The plastic hood of an indoor robot is held down at its lower edge by one screw on each side, and this part joins that screw to the chassis. Measured from the outer face of the upright steel side wall, the M5 screw's axis lies 43.7 mm out on the right and 49.1 mm out on the left; one part has to serve both, and the welded wall may stand a few millimetres off. The hood's screw block, 30 mm wide, rests on the part from above and reaches 24 mm beyond the screw to the hood's inner skin. The hood's rim ends 5 mm below the block's foot, and nothing but the screw's head may show under it. Someone tugging at the hood can pull up with 100 N at one screw. 1,000 are needed a year.

A welded steel wall asks for a weldable steel part, and an angle is the simplest shape that gives a shelf. I laser-cut it from 3 mm S235, bend it once, tumble it, weld it to the wall and coat it with the chassis.

The shelf is 48 mm wide and reaches 61 mm out, which leaves over 6 mm to the nearer hood skin. At 100 N, 49.1 mm out, the moment is 4.9 N m; on a 48 × 3 mm section that makes 68 MPa, well under 235. The other leg stands 25 mm above the shelf, so only the sheet's 3 mm lies below the block.

The slot is what lets one part serve both sides. It is 5.5 mm wide, with end centres 37 and 53 mm from the wall, so the screw can still move at least 3.8 mm either way.

CAD program (build123d, mm):

```python
"""Rim bracket."""

import math
from build123d import *

CLEAR = {3: 3.4, 4: 4.5, 5: 5.5, 6: 6.6, 8: 9, 10: 11}  # ISO 273 medium
SHEET = 3
RIM_BRACKET_L = 61
RIM_BRACKET_H = 25
BRACKET_W = 48
RIM_SLOT = (37, 53)


def outline(corners, inset=0.0):
    """The face within corners (x, y) or (x, y, radius), drawn in all round by inset."""
    points, path = [Vector(c[0], c[1]) for c in corners], []
    for k, corner in enumerate(corners):
        come, go = (points[k] - points[k - 1]).normalized(), (points[(k + 1) % len(points)] - points[k]).normalized()
        turn = math.atan2(come.cross(go).Z, come.dot(go))
        inward = Vector(-(come + go).Y, (come + go).X).normalized()
        tip = points[k] + inward * (inset / math.cos(turn / 2))
        radius = corner[2] - math.copysign(1, turn) * inset if len(corner) > 2 and corner[2] else 0
        lead, rise = radius * math.tan(abs(turn) / 2), math.copysign(radius / math.cos(turn / 2) - radius, turn)
        path.append((tip - come * lead, tip + inward * rise, tip + go * lead))
    edges = []
    for before, (start, middle, end) in zip(path[-1:] + path, path):
        if (start - before[2]).length > 1e-6:
            edges.append(Edge.make_line(before[2], start))
        if (end - start).length > 1e-6:
            edges.append(Edge.make_three_point_arc(start, middle, end))
    return Face(Wire(edges))


def folded(path, t):
    """The section of sheet that lies to the left of path, bent with an inside radius of one thickness."""
    points, near, far = [Vector(*p) for p in path], [], []
    ways = [(b - a).normalized() for a, b in zip(points, points[1:])]
    for point, come, go in zip(points, ways[:1] + ways, ways + ways[-1:]):
        across = Vector(-(come + go).Y, (come + go).X) * (t / (1 + come.dot(go)))
        radii = (0, 0) if come == go else (2 * t, t) if come.cross(go).Z > 0 else (t, 2 * t)
        near.append((point.X, point.Y, radii[0]))
        far.append((point.X + across.X, point.Y + across.Y, radii[1]))
    return outline(near + far[::-1])


with BuildPart() as bracket:
    extrude(Plane.XZ * folded([(0, RIM_BRACKET_H), (0, -SHEET), (RIM_BRACKET_L, -SHEET)], SHEET), BRACKET_W / 2, both=True)
    with BuildSketch(), Locations((sum(RIM_SLOT) / 2, 0)):
        SlotCenterToCenter(RIM_SLOT[1] - RIM_SLOT[0], CLEAR[5])
    extrude(amount=-SHEET, mode=Mode.SUBTRACT)

result = bracket.part
```
